A bracket on a swinging wheel arm takes the foot of the spring that presses a robot's drive wheel down.
- Its only support is the arm's flat steel side. The spring's upright axis stands 30 from that face.
- The spring is made for a 40 hole and measures 38.4 outside and 21 inside. It pushes 1540 N at rest and 2025 N at most.
- A 12 mm screw, fixed to the body, runs up through the spring.
- The arm swings 3 degrees each way about a pivot 115 ahead of the spring's axis and 71 above its foot.
- A fixed boss of 32 diameter stands under the spring, its top 13 below the foot when the arm is level.
- The tyre comes within 30 of the axis on the side away from the pivot.
- 600 a year; dry floor, some dust.

This is a short cantilever: 2025 N x 30 mm = 61 N m at the root. A plate 50 wide and 10 thick takes that at 73 MPa, so S235 is enough, and it welds to the arm along its straight edge.

Ten under the spring would be too much. The boss is only 13 below, and the plate drops nearly 7 over it at full swing. I therefore mill a pocket of 40 diameter, 5 deep. It leaves 5 beneath the spring and about 1 over the boss, and its rim keeps the foot from wandering.

The hole for the screw is 24. The plate's underside lies 76 below the pivot, so it moves 4 sideways in 3 degrees, and nearly 2 remains clear. The free edge ends 25 from the spring's axis, as does the edge toward the tyre, which leaves 5 there. The two free corners are rounded to 8.

CAD program (build123d, mm):

```python
"""Spring seat. z = 0 is the pocket's floor; the edge toward -x is welded to the rocker plate."""

import math
from build123d import *

LEAD_IN = 0.5
WHEEL_X = 462
ROCKER_X = 422
ROCKER_T = 10
DIE_HOLE = 40
DIE_SEAT_W, DIE_POCKET, DIE_SEAT_HOLE = 50, 5, 24  # the hole clears the screw over the rocker's whole swing


def path(corners, close=False):
    """Lines and arcs through corners, each (x, y) or (x, y, radius)."""
    points, runs = [Vector(c[0], c[1]) for c in corners], []
    for i, (corner, p) in enumerate(zip(corners, points)):
        if len(corner) > 2 and corner[2]:
            a, b = (points[i - 1] - p).normalized(), (points[(i + 1) % len(points)] - p).normalized()
            half, r = math.radians(a.get_angle(b)) / 2, corner[2]
            runs.append((p + a * (r / math.tan(half)), p + (a + b).normalized() * (r / math.sin(half) - r), p + b * (r / math.tan(half))))
        else:
            runs.append((p,))
    edges = []
    for i, run in enumerate(runs):
        if len(run) == 3:
            edges.append(Edge.make_three_point_arc(*run))
        following = runs[(i + 1) % len(runs)][0]
        if (close or i + 1 < len(runs)) and (following - run[-1]).length > 1e-6:
            edges.append(Edge.make_line(run[-1], following))
    return Wire(edges)


def outline(corners):
    return Face(path(corners, close=True))


def half_section(*corners):
    """Corners (radius, z), to be revolved about z."""
    return Plane.XZ * outline(corners)


def holes(places, d, depth, sink=0):
    """Plain holes from each place, against its z; sink is the diameter of a countersink or lead-in."""
    mouth = [(sink / 2, 0), (d / 2, (d - sink) / 2)] if sink else [(d / 2, 0)]
    tool = Solid.revolve(half_section((0, 0), *mouth, (d / 2, -depth), (0, -depth)), 360, Axis.Z)
    add([place * tool for place in places], mode=Mode.SUBTRACT)


blank = False

root, half = ROCKER_X + ROCKER_T - WHEEL_X, DIE_SEAT_W / 2
with BuildPart() as seat:
    with BuildSketch(Plane.XY.offset(DIE_POCKET)):
        add(outline([(root, -half), (half, -half, 8), (half, half, 8), (root, half)]))
        Circle(DIE_SEAT_HOLE / 2, mode=Mode.SUBTRACT)
    extrude(amount=-ROCKER_T)
    if not blank:
        holes([Pos(0, 0, DIE_POCKET)], DIE_HOLE, DIE_POCKET, DIE_HOLE + 2 * LEAD_IN)

result = seat.part
```
